Design the front bracket of a belt-driven drone launcher (40 a year, outdoors): it holds the belt's idler against 1.4 kN of rearward pull, passes that pull into a tube, and sits on the front leg, which pushes up with about 200 N. From the front plate's rear face, the centre plane and the rail axis: four M6 screws come through the plate at ±36 mm, 25 and 40 mm down, into heat-set inserts 7 mm across and 10 mm long; a crossbar lies above, its underside 17.5 mm down; the idler, 69 mm over its flanges and 25 mm wide, has a 10 mm axle 54 mm long, 47.5 mm back and 88 mm down, drawn forward by M4 screws at ±22 mm; and the 40 mm square tube ends 89.5 mm back, centred 93 mm down. The 35 mm square leg has its top centre 42 mm back and 146 mm down, its foot slanting 10° rearward, with M5 side screws 14 and 42 mm below its top; a 12 mm lamp sits at +38.5 mm, 79 mm down, and a 5.2 × 10.2 mm socket at -21.5 mm, 61 mm down. The front harness hangs in a clip, whose M4 screw goes into a heat-set insert, 5 mm across and 6 mm long, at +7 mm, 78 mm down; one 3 mm lead of it enters at +13 mm, 58 mm down.

Eight neighbours meet here at two angles, so one sintered PA12 piece replaces a stack of brackets.

The belt's pull sets the layout. Two cheeks, 9.5 mm thick, stand beside the idler, and the tension screws run inside them, so the pull goes straight from the screw heads to the tube. Under a 9 mm washer each screw presses with 700 N / 48 mm² = 15 MPa. The tube's end bears on shoulders with about 116 mm², or 12 MPa. PA12 stands about 48 MPa.

The axle lies in 10.2 mm slots that are open at the rear, so idler and axle slide in together and can move for tensioning. The tube enters a 15 mm socket, which keeps it in line.

The leg's socket slants with the leg. It is 56 mm deep with 0.3 mm of play a side and a lead-in, and the screw heads sink into the cheeks. A 4 mm tab carries the lamp. The electrical socket has its own pocket, with cross holes for the leads behind it.

CAD program (build123d, mm):

```python
"""Idler fork: hangs behind the front plate (END_PLATE), sits on the front leg, and carries idler and lamp; the tube (SPINE) butts in its socket.

x runs across from the centre plane, y rearward from the rails' rear ends, and z up from the rail axis: the front plate's rear face lies at y = -2600.
"""

import math
from collections import namedtuple
from build123d import *

LAUNCH_ANGLE = 10
RAIL_HEIGHT = 205  # rear ends above the floor
RAIL_LENGTH = 2600
MUZZLE = -RAIL_LENGTH
PROFILE = 35  # slot 8: takes the hammer nuts of the 30 series
HALF = PROFILE / 2
REAR_BAR_Y = -52.5
END_PLATE_LOW_HOLES = [(x, z) for x in (-36, 36) for z in (-25, -40)]
BUFFER_H = 20
LEG_LENGTH = 450
FOOT_TOP = BUFFER_H + PROFILE
LEG_UNDER_Y = MUZZLE + 40
LEG_SOCKET = (22, 56)
SOCKET_PLAY, SOCKET_LEAD = 0.3, 1.5  # on each side of a stand's profile, in its sintered socket
Belt = namedtuple("Belt", "name pitch width back land tooth")  # back and land from the pitch line; half a tooth: along the belt, depth under the land
LONG_BELT = Belt("HTD 8M", 8, 20, 1.55, 0.7, [(1.2, 3.1), (2.3, 1.7), (2.8, 0)])
MAIN_TEETH = 25
LONG_BELT_TEETH = 650
PULLEY_PLAY = 1
PULLEY_FLANGE = 1.5
PULLEY_RIM = PULLEY_PLAY + PULLEY_FLANGE  # on each side of the belt
IDLER_WIDTH = LONG_BELT.width + 2 * PULLEY_RIM
SHAFT_Y, SHAFT_Z = REAR_BAR_Y, -88
IDLER_Y = SHAFT_Y - (LONG_BELT_TEETH - MAIN_TEETH) * LONG_BELT.pitch / 2
DRIVE_PLATE_X = 20
FORK_X, FORK_LENGTH = (HALF, 27), 75
TENSION_X = 22
LAMP_AT = (38.5, -79)
PLUG_AT, SOCKET_DEPTH, CLIP_AT = (-21.5, -61), 7, (7, -78)
LEAD_HOLE_AT, LEAD_WAY_AT = (13, -58), (MUZZLE + 12, -58)  # the front harness fans out through these
LEG_BOLTS = (14, 42)  # down from the leg's top
SPINE = 2 * DRIVE_PLATE_X
SPINE_Z = -93
SPINE_Y = (IDLER_Y + 42, SHAFT_Y - 40)
SPINE_SOCKET = 15
PLATE_T = 5
X = Vector(1, 0, 0)
Y = Vector(0, 1, 0)
ON_END = (Align.CENTER, Align.CENTER, Align.MIN)
SIDES = (-1, 1)
CLEARANCE = {2: 2.4, 2.5: 2.9, 3: 3.4, 4: 4.5, 5: 5.5, 6: 6.6}


def at(origin, z, x=None):
    """The place at origin whose z axis is z."""
    return Location(Plane(origin=origin, z_dir=z, x_dir=x))


def point(frame, *p):
    return (frame * Pos(*p)).position


RAIL = Pos(0, 0, RAIL_HEIGHT) * Rot(-LAUNCH_ANGLE, 0, 0)
LEG_Y = point(RAIL, 0, LEG_UNDER_Y, -135).Y
LEG_TOP = RAIL.inverse() * Pos(0, LEG_Y, FOOT_TOP + LEG_LENGTH)


def side_view(frame, y, z):
    """Where a point of that frame lies in the rail's y and z."""
    p = point(frame, 0, y, z)
    return p.Y, p.Z


def both_halves(half):
    return [*half, *((-x, y) for x, y in half[::-1])]


def block(x0, x1, y0, y1, z0, z1, mode=Mode.ADD):
    with Locations(((x0 + x1) / 2, (y0 + y1) / 2, (z0 + z1) / 2)):
        Box(abs(x1 - x0), abs(y1 - y0), abs(z1 - z0), mode=mode)


def pocket(*sizes):
    block(*sizes, mode=Mode.SUBTRACT)


def boss(start, direction, d, length, mode=Mode.ADD):
    with Locations(at(start, direction)):
        Cylinder(d / 2, length, align=ON_END, mode=mode)


def bore(start, direction, d, length):
    boss(start, direction, d, length, Mode.SUBTRACT)


def outline(corners, radius=0, holes=(), windows=(), plane=Plane.XY):
    """A polygon with round corners (x, y, and its own radius if it has one), less holes (x, y, d) and windows (corners, radius)."""
    radii = {tuple(c[:2]): c[2] if len(c) > 2 else radius for c in corners}
    with BuildSketch(plane) as sketch:
        Polygon(*radii, align=None)
        for r in sorted(set(radii.values()) - {0}):
            fillet([v for v in sketch.vertices() if any(q == r and math.dist((v.X, v.Y), c) < 1e-4 for c, q in radii.items())], r)
        for window in windows:
            add(outline(*window), mode=Mode.SUBTRACT)
        for x, y, d in holes:
            with Locations((x, y)):
                Circle(d / 2, mode=Mode.SUBTRACT)
    return sketch.sketch


def prism(corners, start, end, radius=0, plane=Plane.XY, mode=Mode.ADD):
    extrude(outline(corners, radius, plane=plane.offset(start)), amount=end - start, dir=plane.z_dir, mode=mode)


def stand_socket(depth, start, end, plane):
    """The room of a stand's profile, with play and a lead-in. It opens toward the plane's -y, where the cheeks end at that depth."""
    half = HALF + SOCKET_PLAY
    with BuildPart() as room:
        prism(both_halves([(half, 0), (half, SOCKET_LEAD - depth), (half + SOCKET_LEAD, -depth), (half + SOCKET_LEAD, -depth - 10)]), start, end, plane=plane)
    return room.part


front, rear, (inner, outer), (cheek, deep) = MUZZLE, MUZZLE + FORK_LENGTH, FORK_X, LEG_SOCKET
socket = [side_view(LEG_TOP, y, z) for y, z in ((cheek, -6), (cheek, -deep), (-cheek, -deep), (-cheek, -6))]
with BuildPart() as fork:
    prism([(front, -HALF), (front + 35, -HALF), (rear, -56), (rear, -125), *socket, (front, -130)], -outer, outer, plane=Plane.YZ)
    block(-42.5, 42.5, front, front + 25, -47, -HALF)
    pocket(-inner, inner, front + 6, rear, -129, -41.5)
    pocket(-20, 20, front + 6, rear, -54, -41.5)
    prism(both_halves([(20, front + 6), (20, front + PROFILE - 4)]), -45, -HALF, 3, mode=Mode.SUBTRACT)  # the crossbar covers it
    prism([(-20, -41.5), (20, -41.5), (20, -44), (6, -53), (-16, -53), (-20, -49)], -front - 7, -front + 1, 1.5, Plane.XZ, Mode.SUBTRACT)
    with Locations(LEG_TOP):
        add(stand_socket(deep, -40, 40, Plane.XZ), mode=Mode.SUBTRACT)
        add(stand_socket(cheek, -deep, 0, Plane.XY), mode=Mode.SUBTRACT)
        for side in SIDES:
            for down in LEG_BOLTS:
                bore((0, 0, -down), X * side, CLEARANCE[5], 30)
                bore((side * (HALF + PLATE_T), 0, -down), X * side, 10.5, 10)
    for x, z in END_PLATE_LOW_HOLES:
        bore((x, front, z), Y, 7, 12)
    mouth, half = SPINE_Y[0] + SPINE_SOCKET, SPINE / 2 + 0.3
    for side in SIDES:
        block(side * (IDLER_WIDTH / 2 + 1.5), side * outer, rear - 2, mouth, SPINE_Z - half - 3, SPINE_Z + half + 3)
    prism([(SPINE_Y[0], -half), (mouth - 2, -half), (mouth, -half - 1), (mouth, half + 1), (mouth - 2, half), (SPINE_Y[0], half)], -half, half, plane=Plane.YZ.shift_origin((0, 0, SPINE_Z)), mode=Mode.SUBTRACT)
    prism([(IDLER_Y - 10, SHAFT_Z - 5.1, 4), (mouth, SHAFT_Z - 5.1), (mouth, SHAFT_Z + 5.1), (IDLER_Y - 10, SHAFT_Z + 5.1, 4)], -outer, outer, plane=Plane.YZ, mode=Mode.SUBTRACT)
    for side in SIDES:
        bore((side * TENSION_X, front, SHAFT_Z), Y, CLEARANCE[4], 45)
    block(outer, LAMP_AT[0] + 10, front, front + 4, LAMP_AT[1] - 11, LAMP_AT[1] + 10)
    bore((LAMP_AT[0], front, LAMP_AT[1]), Y, 12.2, 4)
    x, z = PLUG_AT
    pocket(x - 2.8, x + 2.8, front, front + SOCKET_DEPTH, z - 5.3, z + 5.3)
    pocket(x - 2, x + 2, front, LEAD_WAY_AT[0] + 2, z - 4, z + 4)  # the socket's leads
    bore((LEAD_HOLE_AT[0], front, LEAD_HOLE_AT[1]), Y, 6, 8)
    bore((-outer, *LEAD_WAY_AT), X, 5, 2 * outer)
    boss((CLIP_AT[0], front, CLIP_AT[1]), Y, 10, 8)
    bore((CLIP_AT[0], front, CLIP_AT[1]), Y, 5, 8)

result = fork.part
```
